The plate carries one track's running gear on a robot's hull and keeps thrown snow out. Datum: track middle at axle height; y rearward, z up, mm.

- Sprocket housing: 49.9 pilot at (150, 0), four M5 on a 63 circle at 45 degrees.
- Idler axle, 12 thick, slides 14 along y about (-150, 0). Its 6 mm stop pin presses in at (-129, 6).
- M6: roller axle (0, 80), tie bar (0, ±10), torque post (105, 55).
- Hull posts, M5: y ±70 and ±190, z -23 and 104.
- Floor, 2.28 thick, top at z -38, with notches 30.2 long at y ±110 to locate the plate. Deck underside at z 119.7.
- Anti-tip bar, 20 square, M5 at (335, -53); this end lands on the ground when the robot rears up.
- Rear rail: y 200 to 220, top at z 22; the plate reaches the anti-tip bar over it.
- Outer plate, beyond the track across a gap of 146.2: holds the other ends of the sprocket's shaft, the axles and the tie bar, in the same pattern of holes.
- Loads: belt 244 N, torque post 394 N, anti-tip bar 450 N on one side.
- Two a year.

The sprocket, idler and roller axes have to sit true to each other, so I put them in one plate: 6061-T6, 4.76 mm thick, laser-cut in a single set-up, with the housing's 50 mm seat bored and the stop pin's hole reamed afterwards. It is anodised against slush.

The main field is 400 x 157.7 mm and fills the height between floor and deck. It has no lightening windows, since it is also the wall against snow. Two 30 mm tabs along the lower edge drop into the floor's notches and set the track's direction before any screw is tight.

The anti-tip bar hangs on a tail cut from the same sheet, which saves a joint where the shock arrives. The tail is 69 mm high at its root and narrows to a 14 mm radius round the bar's screw. Its weakest section is at the lower bend, where it is 35 mm wide: 450 N at 101 mm gives 45,450 / (4.76 x 35² / 6) = 47 MPa. The idler's slot is 12.2 mm wide, so the axle slides. In 4.76 mm of plate that play of 0.2 mm alone would let it tilt by 2.4 degrees; the same slot in the outer plate holds it level. Along the slots it is kept square by an eccentric at each end, which the axle turns as one against the two plates' stop pins.

CAD program (FreeCAD, mm):

```python
"""Inner plate. A closed wall between the running gear and the hull.

Drawn flat about the brief's datum: x is the brief's y (rearward), y is its z (up), and z is the thickness.
The heights in FRAME_Z, DECK_Z, PLATE_SCREW_Z, SKID and TAIL_ROOT count from the ground, 128 below that datum.
"""

import math
import FreeCAD as App
import Part
from FreeCAD import Vector

THIN = 2.28
PLATE = 4.76
PRESS = 0.02
CLEAR = {3: 3.4, 4: 4.5, 5: 5.5, 6: 6.6, 8: 9}
BODY_Z = 255
FORMER_T = 5
BAR = 20
FRAME_L = 400
FRAME_Z = 90
DECK_TOP = BODY_Z - FORMER_T
DECK_Z = DECK_TOP - THIN
POST_Y = (FRAME_L - BAR) / 2
MAST_Y = 70
PLATE_SCREW_Z = (FRAME_Z + 15, DECK_TOP - 18)
TAB_Y = 110
TAB_L = 30
SKID, SKID_R, TAIL_ROOT = (335, 75), 14, (153, 222)  # the anti-tip bar's y and z, on tails of the inner plates that pass over the rear rail
LUG_PITCH, TEETH, LUGS = 60, 12, 22
AXLE_Y = (LUGS - TEETH) * LUG_PITCH / 4
WHEEL_R, CARCASS, TREAD_H = 110, 8, 10
AXLE_Z = WHEEL_R + CARCASS + TREAD_H
ROLLER_R = 30
ROLLER_DZ = WHEEL_R - ROLLER_R
SMALL = (12, 18.4, 32, 10)
SLOT_PLAY = 0.2
CAM_R = 18
CAM_THROW = 6
CAM_PIN = (6, 10)
IDLER_TRAVEL = 2 * CAM_THROW + 2
TIE_SCREWS = 20
FLANGE_PCD = 63
PILOT_D = 50
TORQUE_AT = (-45, 55)


def prism(*curves):
    """A closed profile in XY, extruded to the plate's thickness."""
    wire = Part.Wire([c.toShape() for c in curves])
    return Part.Face(wire).extrude(Vector(0, 0, PLATE))


def upright(shape):
    return [e for e in shape.Edges if e.BoundBox.ZLength > PLATE / 2]


def rounded_plate(x0, y0, x1, y1, radius):
    box = Part.makeBox(x1 - x0, y1 - y0, PLATE, Vector(x0, y0, 0))
    return box.makeFillet(radius, upright(box))


def slot(x, y, travel, d):
    """A slot along x, with its end centres travel apart."""
    a, b, r = x - travel / 2, x + travel / 2, d / 2
    return prism(
        Part.LineSegment(Vector(a, y - r, 0), Vector(b, y - r, 0)),
        Part.Arc(Vector(b, y - r, 0), Vector(b + r, y, 0), Vector(b, y + r, 0)),
        Part.LineSegment(Vector(b, y + r, 0), Vector(a, y + r, 0)),
        Part.Arc(Vector(a, y + r, 0), Vector(a - r, y, 0), Vector(a, y - r, 0)),
    )


def circle(pcd, count, start=0):
    return [(pcd / 2 * math.cos(a), pcd / 2 * math.sin(a)) for a in (math.radians(start + 360 * k / count) for k in range(count))]


def holes(d, points):
    return [Part.makeCylinder(d / 2, PLATE, Vector(x, y, 0)) for x, y in points]


PLATE_SCREWS = [(y, z) for y in (-POST_Y, -MAST_Y, MAST_Y, POST_Y) for z in PLATE_SCREW_Z]
FLANGE_SCREWS = circle(FLANGE_PCD, 4, 45)
CAM_STOP = (CAM_R + CAM_PIN[0] / 2 - AXLE_Y, CAM_THROW)
TORQUE_POST = (AXLE_Y + TORQUE_AT[0], TORQUE_AT[1])


def running_gear_holes():
    """The holes that both track plates share, about the middle of the track."""
    return [
        *holes(PILOT_D, [(AXLE_Y, 0)]),
        *holes(CLEAR[5], [(AXLE_Y + x, y) for x, y in FLANGE_SCREWS]),
        *holes(CLEAR[6], [(0, ROLLER_DZ), (0, TIE_SCREWS / 2), (0, -TIE_SCREWS / 2)]),
        *holes(CAM_PIN[0] - PRESS, [CAM_STOP]),
        slot(-AXLE_Y, 0, IDLER_TRAVEL, SMALL[0] + SLOT_PLAY),
    ]


low, high, end = FRAME_Z - AXLE_Z, DECK_Z - AXLE_Z, FRAME_L / 2
(under, over), skid = [z - AXLE_Z for z in TAIL_ROOT], Vector(SKID[0], SKID[1] - AXLE_Z, 0)
root, knee, shoulder = Vector(end, under, 0), Vector(end + BAR + 2, under, 0), Vector(end, over, 0)


def tangent(start, s):
    """The point where a line from start touches the round end of the tail."""
    away = start - skid
    turn = App.Rotation(Vector(0, 0, 1), s * math.degrees(math.acos(SKID_R / away.Length)))
    return skid + turn.multVec(away * (SKID_R / away.Length))


lower, upper = tangent(knee, 1), tangent(shoulder, -1)
tail = prism(
    Part.LineSegment(root, knee),
    Part.LineSegment(knee, lower),
    Part.Arc(lower, skid + Vector(SKID_R, 0, 0), upper),
    Part.LineSegment(upper, shoulder),
    Part.LineSegment(shoulder, root),
)

plate = rounded_plate(-end, low, end, high, 5).fuse(tail).removeSplitter()
corners = [
    e for e in upright(plate)
    if end - 1 < e.CenterOfMass.x < knee.x + 1 and under - 1 < e.CenterOfMass.y < over + 1
]
plate = plate.makeFillet(2.5, corners)

tabs = [rounded_plate(x - TAB_L / 2, low - THIN, x + TAB_L / 2, low + THIN, 1) for x in (TAB_Y, -TAB_Y)]
plate = plate.fuse(tabs).removeSplitter()

plate = plate.cut([
    *running_gear_holes(),
    *holes(CLEAR[5], [(y, z - AXLE_Z) for y, z in (*PLATE_SCREWS, SKID)]),
    *holes(CLEAR[6], [TORQUE_POST]),
])

result = plate
Part.show(result)
```
